This is the fastest wheel in a small servo, driven straight by the motor's pinion. It turns with a second, smaller pinion on a common axis.

Motor pinion: 9 teeth, module 0.3, 20 degrees, shift +0.45, 3.5 mm over the tips, 9.2 mm away. Ratio: 52 to 9, so the wheel turns at up to 3,700 rpm. Force at stall: 6 N, in both directions.

The companion pinion has 11 teeth of module 0.3, shift +0.5. Its lower end, 1.15 mm long, is turned down to 3.73 mm over the tips for a press fit, and enters from above. That pinion runs on a fixed pin; the wheel needn't touch the pin.

Heights from the deck: the motor pinion reaches from 0.8 mm below it to 1.8 mm above, a thrust flange on the axis reaches 0.3 mm, the companion pinion starts at 0.35, and the next wheel overlaps from 2.05 mm up. The case leaves a radius of 8.3 mm where the wheel meets the motor pinion, and 8.24 mm at its side walls. Greased; 50,000 a year.

At 6 N the teeth need little strength. A face of 1.0 mm gives 6 / (1.0 × 0.3) = 20 MPa, and roughly 60 at the roots with the form factor. Free-cutting brass C360 carries that, hobs quickly and needs no hardening.

The wheel has 52 teeth and is 16.0 mm over the tips, 0.24 mm inside the case's side walls and 0.3 mm inside its edge at the motor pinion. The slight negative shift of −0.28 goes with the pinion's +0.45 at 9.2 mm centres.

It is a plain flat disc. It lies from 0.5 to 1.5 mm above the deck, which leaves 0.55 mm under the next wheel.

In its middle, a hole is broached to the companion pinion's tooth form, 3.7 mm over the teeth, so the press has 0.03 mm of grip. The 47 mN m at stall is shared by 11 teeth, 2.5 N each, and the brass sees less than 15 MPa there. A shallow countersink on the upper face guides the pinion in.

CAD program (CadQuery, mm):

```python
"""First wheel. Its origin lies on the axis in the lower face, 0.5 mm above the deck.

WHEEL_1_Z counts from the servo's rear face, with the deck at 25.0.
"""

import math
import cadquery as cq


class Gear:
    def __init__(self, module, teeth, shift, tip, angle=20):
        self.module = module
        self.teeth = teeth
        self.shift = shift
        self.tip = tip
        self.angle = angle


WHEEL_1 = Gear(0.3, 52, -0.28, 16.0)
PINION_1 = Gear(0.3, 11, 0.5, 4.15)
BACKLASH = 0.02  # off each gear's teeth
EDGE = 0.1
WHEEL_1_Z = (25.5, 26.5)
SOCKET_1 = (3.2, 3.7)


def span(faces):
    return faces[1] - faces[0]


def polar(r, angle):
    return (r * math.cos(angle), r * math.sin(angle))


def half_tooth(gear, r):
    """Half the angle that an involute tooth takes up at radius r."""
    pressure, pitch_d = math.radians(gear.angle), gear.module * gear.teeth
    thickness = gear.module * (math.pi / 2 + 2 * gear.shift * math.tan(pressure)) - BACKLASH
    roll = math.acos(min(1.0, pitch_d / 2 * math.cos(pressure) / r))
    return thickness / pitch_d + math.tan(pressure) - pressure - math.tan(roll) + roll


def root_d(gear):
    return gear.module * (gear.teeth - 2.5 + 2 * gear.shift)


def gear_outline(gear):
    """The gear's outline, with a tooth on +x and rounded roots."""
    root, tip, pitch = root_d(gear) / 2, gear.tip / 2, 2 * math.pi / gear.teeth
    clear = root + 0.2 * gear.module
    foot = max(clear, gear.module * gear.teeth / 2 * math.cos(math.radians(gear.angle)))
    middle = (foot + tip) / 2
    wide, half, narrow = [half_tooth(gear, r) for r in (foot, middle, tip)]
    outline = cq.Workplane("XY").moveTo(*polar(clear, -wide))
    for a in (k * pitch for k in range(gear.teeth)):
        if foot > clear:
            outline = outline.lineTo(*polar(foot, a - wide))
        outline = (
            outline.threePointArc(polar(middle, a - half), polar(tip, a - narrow))
            .threePointArc(polar(tip, a), polar(tip, a + narrow))
            .threePointArc(polar(middle, a + half), polar(foot, a + wide))
        )
        if foot > clear:
            outline = outline.lineTo(*polar(clear, a + wide))
        outline = outline.threePointArc(polar(root, a + pitch / 2), polar(clear, a + pitch - wide))
    return outline.close()


def socket_points(gear, socket, play=0.0):
    """The broached hole that takes this gear's teeth; where they are pressed in, the flanks have no play."""
    inner, outer = socket[0] / 2, socket[1] / 2
    flank = [(r, half_tooth(gear, r) + play / 2 / r) for r in (inner, (inner + outer) / 2, outer)]
    tooth = [(r, -half) for r, half in flank] + [(outer, 0)] + flank[::-1] + [(inner, math.pi / gear.teeth)]
    return [polar(r, 2 * math.pi * k / gear.teeth + a) for k in range(gear.teeth) for r, a in tooth]


def countersink(d):
    """What a 90 degree countersink of that diameter takes away, from z = 0 down."""
    return (
        cq.Workplane("XZ")
        .polyline([(0, 0), (d / 2, 0), (0, -d / 2)])
        .close()
        .revolve(360, (0, 0, 0), (0, 1, 0))
    )


def socket_mouth(socket):
    """The countersink that leads a pinion's teeth into their socket."""
    return socket[1] + EDGE


gear = WHEEL_1
width = span(WHEEL_1_Z)
mate = PINION_1
socket = SOCKET_1

hole = cq.Workplane("XY").polyline(socket_points(mate, socket)).close().extrude(width)

result = (
    gear_outline(gear)
    .extrude(width)
    .cut(hole)
    .cut(countersink(socket_mouth(socket)).translate((0, 0, width)))
)
```
